Three servo drives, 0.9 kg and 160 mm tall each, stand on a robot's deck of 1.9 mm sheet, which is too thin for their M3 threads, and this piece carries them. From the middle of the deck's cable slot (120 × 50 mm, 12 mm corners), x forward and y left, the drives' ears, 3 mm thick and 9 mm long, have screws at x = −49.5 and 109.5 for y = 63, 109 and 155, and an edging lines the slot through both sheets. The lift's base begins at x = −129, deck screws with 9.5 mm heads stand at x = 63.5 and 82.5 for y = −58 and 184, and ten pieces a year serve outdoors on dry days.

This is a flat carrier for threads, so I laser-cut it from 3.04 mm S235, tap it and powder-coat it, with the M3 holes plugged because the coat would clog their threads. Six M3 holes take the drives. At 0.5 mm pitch they have six turns, where the deck would give fewer than four.

The plate measures 228 × 225 mm, from x = −108 to 120 and y = −47 to 178. That covers all six ears and stays clear of the lift and of the deck's screw heads.

Three M5 screws hold it to the deck, at (−96, −35), (108, −35) and (−96, 167). The fourth corner has none, because the last drive's front ear would cover its head.

The cable slot repeats the deck's, 120 × 50 mm with 12 mm corners, so one edging can line both sheets and no lead rubs on a cut edge.

The part in build123d (millimetres):

```python
"""Drive plate, in the robot's frame: the middle of the cable slot is at x = 172, y = -63, and the deck's top at z = 415."""

from collections import namedtuple
from build123d import *

UP = (0, 0, 1)


def spot(x, y, z, way=UP):
    return Location(Plane((x, y, z), z_dir=way))


def grid(xs, ys, z, way=UP):
    return [spot(x, y, z, way) for x in xs for y in ys]


def sunk(spots, depth):
    return [s * Pos(0, 0, -depth) for s in spots]


def pair(size):
    return (-size, size)


CLEAR = {3: 3.4, 4: 4.5, 5: 5.5, 6: 6.6, 8: 9, 10: 11}
DECK_Z = 415
PLATE_T, DRIVE_PLATE, CABLE_SLOT = 3.04, (64, 292, -110, 115), (172, -63, 120, 50)  # slot: x, y, length, width
DRIVE_PLATE_SCREWS = [spot(x, y, DECK_Z + PLATE_T) for x, y in ((76, -98), (280, -98), (76, 104))]
DRIVE_L = 150
DRIVE_W = 42
DRIVE_H = 160
EAR = 9
EAR_T = 3
DRIVES = [Pos(202, y, DECK_Z + PLATE_T) for y in (0, 46, 92)]  # waist, elbow, shoulder
Unit = namedtuple("Unit", "x y length width height plugs fins", defaults=(0, 0))
HIGH = (Align.CENTER, Align.CENTER, Align.MAX)
CUT = Mode.SUBTRACT


def bore(spots, d, depth):
    with Locations(*spots):
        Cylinder(d / 2, depth, align=HIGH, mode=CUT)


def block(x0, x1, y0, y1, z0, z1, r=0, mode=Mode.ADD, plane=Plane.XY):
    with BuildSketch(plane.offset(z0)) as outline:
        with Locations(((x0 + x1) / 2, (y0 + y1) / 2)):
            RectangleRounded(x1 - x0, y1 - y0, r) if r else Rectangle(x1 - x0, y1 - y0)
    extrude(outline.sketch, z1 - z0, mode=mode)


def ears(unit, z=EAR_T):
    return grid(pair(unit.length / 2 + EAR / 2), [0], z)


def cable_slot(z, depth):
    x, y, length, width = CABLE_SLOT
    block(x - length / 2, x + length / 2, y - width / 2, y + width / 2, z - depth, z, 12, CUT)


DRIVE = Unit(0, 0, DRIVE_L, DRIVE_W, DRIVE_H)
DRIVE_SCREWS = [at * s for at in DRIVES for s in ears(DRIVE)]

with BuildPart() as plate:
    block(*DRIVE_PLATE, DECK_Z, DECK_Z + PLATE_T, 4)
    bore(DRIVE_PLATE_SCREWS, CLEAR[5], PLATE_T)
    bore(sunk(DRIVE_SCREWS, EAR_T), 3, PLATE_T)
    cable_slot(DECK_Z + PLATE_T, PLATE_T)

result = plate.part
```
